Each side panel of a care robot ends in a tail wall that has to be held to the flat 3 mm liner of the seat bay, and this small block joins the two. Taking as datum the axis of an M4 × 8 screw, which comes square through a hole in the liner, the panel's inner face lies 15 mm away where it meets the liner and leans 6 to 9° towards the screw with distance from the liner. The joint sees a hand's pull of perhaps 100 N on the panel's edge, indoors; with four per robot, 1,200 are needed a year.

A moulded block would need a tool for a very small part. Laser-sintered PA12 needs none, and the odd angle costs nothing.

The block is 24 × 20 mm and 12 mm high. Its glued face leans about 8°, near the middle of the panel's range, so one shape serves all four places and the adhesive takes up the rest. That face is about 20 × 12 mm, so a pull of 100 N loads the bond with only 0.4 MPa.

A 5 mm hole, 8 mm deep, takes a brass M4 insert 6 mm long, set with heat. The screw passes the 3 mm liner and engages 5 mm of thread. The panel can therefore come off many times without wearing the nylon. The block runs on 9 mm behind the screw's axis, which leaves material all round the insert.

The part in CadQuery (millimetres):

```python
"""Tail boss."""

import cadquery as cq

BOSS = (24, 20, 12)  # blocks bonded into the covers
BOSS_REACH = 15  # from the wall to the insert
INSERT = (5, 6)  # brass insert M4: hole and length
TAIL_LEAN = -0.139903  # slope of the lower cover's wall midway between the tail bosses


def make_boss(lean=0):
    """A block for an insert, bonded to a cover's wall that leans so. The screw's axis is z, and the liner lies on the face at z = 0; in the robot the block is turned on its side."""
    deep, wide, high = BOSS
    return (
        cq.Workplane("XZ")
        .polyline([(BOSS_REACH - deep, 0), (BOSS_REACH - deep, -high), (BOSS_REACH + high * lean, -high), (BOSS_REACH, 0)])
        .close()
        .extrude(wide / 2, both=True)
        .faces(">Z")
        .workplane(origin=(0, 0, 0))
        .hole(INSERT[0], INSERT[1] + 2)
    )


result = make_boss(TAIL_LEAN)
```
